- Holds the output bearing and shaft seal of a rover's wheel drive, at its outboard end.
- Datum: end face of the drive's housing, on the axle; distances outward, mm.
- Housing: 100 across, with eight M4 threads, 9 deep, on 78. A spigot of 64.995 stands out 7.3; it is cut to suit the nose's measured seat, with 0.005 play.
- Crossed roller bearing 65 x 10, from 7.3 to 17.3. The spigot must press its split outer ring firmly, whatever its exact width. Fixed faces beside it stay outside diameter 56.
- Lip seal 45 x 52 x 4, on a 45 mm track that turns with the shaft.
- The shaft's shoulder, 62 across, turns at 26. A felt ring 45 x 56 x 2 lies against it, to be squeezed 15 %.
- Moment on the bearing: 107 N m.
- Dry, fine sand outside.
- Eight a year.

Bearing and seal share one axis, so their bores have to come from one chucking. That makes this a turned ring of 6061, 92 mm across and 24 mm long.

The 65 mm seat is 17 deep: 10 for the bearing and 7 for the housing's spigot, which centres the nose. I start the ring 0.3 mm off the housing's face. The screws then pull on the bearing and not on a closed joint, so the split ring is clamped even if it is a little narrow.

Below the seat come a relief of 56, the seal's bore of 52 and a 2 mm wall that the seal is pressed against. The front face ends at 24.3. That leaves a seam of 1.7, which squeezes the felt by 15 %.

Eight M4 screws on 78 carry the moment with 4 × 107 / (8 × 0.078) = 0.7 kN each. Their heads sit in counterbores 7 deep.

CAD program (build123d, mm):

```python
"""Drive nose. The housing's end face lies at z = -20, and outward is -z."""

import math
from collections import namedtuple
from build123d import *

LEAD = 0.5  # lead-in chamfer of pilots and seats
PITCH = {3: 0.5, 4: 0.7, 5: 0.8, 6: 1.0, 8: 1.25}
TAP_DRILL = {3: 2.5, 4: 3.3, 5: 4.2, 6: 5.0, 8: 6.8}
CLEARANCE = {3: 3.4, 4: 4.5, 5: 5.5, 6: 6.6, 8: 9.0}
COUNTERBORE = {3: 6, 4: 8, 5: 10, 6: 11, 8: 16}
SINK = 2.24  # ISO 10642 head over the thread's diameter
DRILL_POINT = 0.3  # height of a 118 degree point over its diameter
Holes = namedtuple("Holes", "kind size face spots depth blind head ream", defaults=(False, 0, False))


def polar(radius, degrees):
    return radius * math.cos(math.radians(degrees)), radius * math.sin(math.radians(degrees))


def ring(pcd, count, start=0):
    return [polar(pcd / 2, start + 360 * k / count) for k in range(count)]


def under(z):
    """A face that looks down; its y is the piece's -y."""
    return Plane((0, 0, z), x_dir=(1, 0, 0), z_dir=(0, 0, -1))


def drilled_depth(holes):
    """Depth of the full diameter: a blind thread has three pitches of hole under it."""
    return holes.depth + 3 * PITCH[holes.size] if holes.kind == "tap" and holes.blind else holes.depth


CUP_FOOT = -21.3
ROLLER_OD = 65
ROLLER_W = 10
ROLLER_DROP = 6  # from CUP_FOOT, a face of the drive's gearing, to the bearing
ROLLER_RELIEF = 56  # fixed faces stay outside this, clear of the inner ring
CLAMP_GAP = 0.3  # left between nose and housing, so that their screws press the spigot on the split outer ring whatever its width
SEAL_OD = 52
SEAL_WALL, SEAL_WALL_BORE = 2, 46.4  # the shoulder that it is pressed to
NOSE_LIP = 7
ROLLER_TOP = CUP_FOOT - ROLLER_DROP
ROLLER_FOOT = ROLLER_TOP - ROLLER_W
NOSE_FACE = ROLLER_FOOT - NOSE_LIP
HOUSING_END = -20
NOSE_D, NOSE_SPOTS = 92, ring(78, 8)
NOSE_TOP = HOUSING_END - CLAMP_GAP


def outline(points, plane=Plane.XZ):
    """A closed sketch through the points; on the default plane they are (radius, z) of a turned piece."""
    with BuildSketch(plane) as sketch:
        with BuildLine():
            Polyline(*points, close=True)
        make_face()
    return sketch.sketch


def hole_section(holes):
    """Half section of one hole, from its mouth at z = 0 down."""
    deep, size = drilled_depth(holes), holes.size
    r = {"tap": TAP_DRILL.get(size) if holes.blind else size, "plain": size}.get(holes.kind, CLEARANCE.get(size)) / 2
    if holes.kind == "tap" and holes.blind:
        mouth = [(size / 2, 0), (size / 2, -holes.depth), (r, -holes.depth)]
    elif holes.kind == "sink":
        mouth = [(SINK * size / 2, 0), (r, r - SINK * size / 2)]
    elif holes.kind == "bore":
        mouth = [(COUNTERBORE[size] / 2, 0), (COUNTERBORE[size] / 2, -holes.head), (r, -holes.head)]
    elif holes.head:
        mouth = [(r + holes.head, 0), (r, -holes.head)]
    else:
        mouth = [(r, 0)]
    return [(0, 0), *mouth, (r, -deep), (0, -deep - holes.blind * DRILL_POINT * 2 * r)]


def mouths(holes, sunk=0):
    """The place of each hole, z out of the metal."""
    return [holes.face.location * Pos(x, y, -sunk) for x, y in holes.spots]


def drilling(*rows):
    """The metal that these rows of holes take away."""
    cuts = []
    for holes in rows:
        with BuildPart() as one:
            revolve(outline(hole_section(holes)), axis=Axis.Z)
        cuts += [place * one.part for place in mouths(holes)]
    return cuts


def turned(section, *rows):
    """A turned piece with its rows of holes."""
    with BuildPart() as piece:
        revolve(outline(section), axis=Axis.Z)
        if rows:
            add(drilling(*rows), mode=Mode.SUBTRACT)
    return piece.part


def nose_bore_section(mouth):
    """From the mouth down through the bearing's seat and the seal's bore, to the wall that the seal is pressed to."""
    seat, seal, wall, relief = ROLLER_OD / 2, SEAL_OD / 2, SEAL_WALL_BORE / 2, ROLLER_FOOT - 0.5
    return [(seat + LEAD, mouth), (seat, mouth - LEAD), (seat, ROLLER_FOOT), (ROLLER_RELIEF / 2, ROLLER_FOOT), (ROLLER_RELIEF / 2, relief), (seal + LEAD, relief), (seal, relief - LEAD),
            (seal, NOSE_FACE + SEAL_WALL), (wall, NOSE_FACE + SEAL_WALL), (wall, NOSE_FACE + LEAD), (wall + LEAD, NOSE_FACE)]


NOSE_SECTION = [(NOSE_D / 2 - 2, NOSE_FACE), (NOSE_D / 2, NOSE_FACE + 2), (NOSE_D / 2, NOSE_TOP - 1), (NOSE_D / 2 - 1, NOSE_TOP), *nose_bore_section(NOSE_TOP)]
NOSE_HOLES = Holes("bore", 4, under(NOSE_FACE), NOSE_SPOTS, NOSE_TOP - NOSE_FACE, head=7)

result = turned(NOSE_SECTION, NOSE_HOLES)
```
